A robot's gripper for sheet panels has a frame built on a steel plate 180 mm wide, and this part is the shorter of the frame's two lengthwise members. Take the tool axis as the datum, in the middle of the plate's width. The member is welded across the plate, 73 mm to one side of the axis, and sticks out past both edges.

Cross members 38.1 mm square join it to its longer neighbour, centred 306 mm to the left and 192 mm to the right. At the same two places, posts 25.4 mm square stand on its front and carry the air clamps. Count on 400 N at each post, with the robot's jerks included. Panels must not shift noticeably, and every kilogram comes off the payload. 400 a year.

Low weight and stiffness both ways point to a closed section, and the cross members already set its height. I use the same 38.1 mm square tube with a 2.4 mm wall, in S235, which welds easily and needs only sawing.

The left post is the worse one, 216 mm beyond the plate's edge. 400 N there gives 86 N m, and the tube's section modulus of about 3,570 mm³, with its rounded corners, keeps the bending stress near 24 MPa. The post's foot sinks by less than 0.1 mm.

The tube is 536 mm long, from 325 mm left to 211 mm right. Each end is flush with the outer side of its cross member, which leaves a full-width seat for the weld and nothing sticking out to catch hoses. The open ends are chamfered 0.5 mm inside and out, because hands reach them. There are no holes; everything is welded on, and the frame is painted afterwards.

The part in FreeCAD (millimetres):

```python
"""Short bar, along z on its own centre line: z = 0 is level with the tool axis, which lies 73 mm to the side, and -z is to the left."""

import FreeCAD as App
import Part
from FreeCAD import Vector

EDGE_BREAK = 0.5  # on cut edges that a hand meets; small laser-cut pieces are tumbled instead


def rounded_bar(size, radius, start, end):
    bar = Part.makeBox(size, size, end - start, Vector(-size / 2, -size / 2, start))
    middle = (start + end) / 2
    return bar.makeFillet(radius, [e for e in bar.Edges if abs(e.CenterOfMass.z - middle) < 0.01])


def square_tube(size, wall, start, end, open_ends=()):
    """An open end is chamfered round the outside, and along the flats inside."""
    inside, flat = size / 2 - wall, size / 2 - 2 * wall - 1
    outer = rounded_bar(size, 2 * wall, start, end)
    rims = [e for e in outer.Edges if any(abs(e.CenterOfMass.z - z) < 0.01 for z in open_ends)]
    if rims:
        outer = outer.makeChamfer(EDGE_BREAK, rims)
    tube = outer.cut(rounded_bar(size - 2 * wall, wall, start, end))

    wedges = []
    for z in open_ends:
        deep = z - EDGE_BREAK if z == end else z + EDGE_BREAK
        corners = [
            Vector(inside, -flat, z),
            Vector(inside, -flat, deep),
            Vector(inside + EDGE_BREAK, -flat, z),
        ]
        profile = Part.Face(Part.makePolygon(corners + corners[:1]))
        wedge = profile.extrude(Vector(0, 2 * flat, 0))
        for i in range(4):
            wedges.append(wedge.rotated(Vector(0, 0, 0), Vector(0, 0, 1), 90 * i))
    return tube.cut(wedges) if wedges else tube


BAR = 38.1
BAR_WALL = 2.4
SHORT_BAR = (-325, 211)

result = square_tube(BAR, BAR_WALL, *SHORT_BAR, open_ends=SHORT_BAR)
Part.show(result)
```
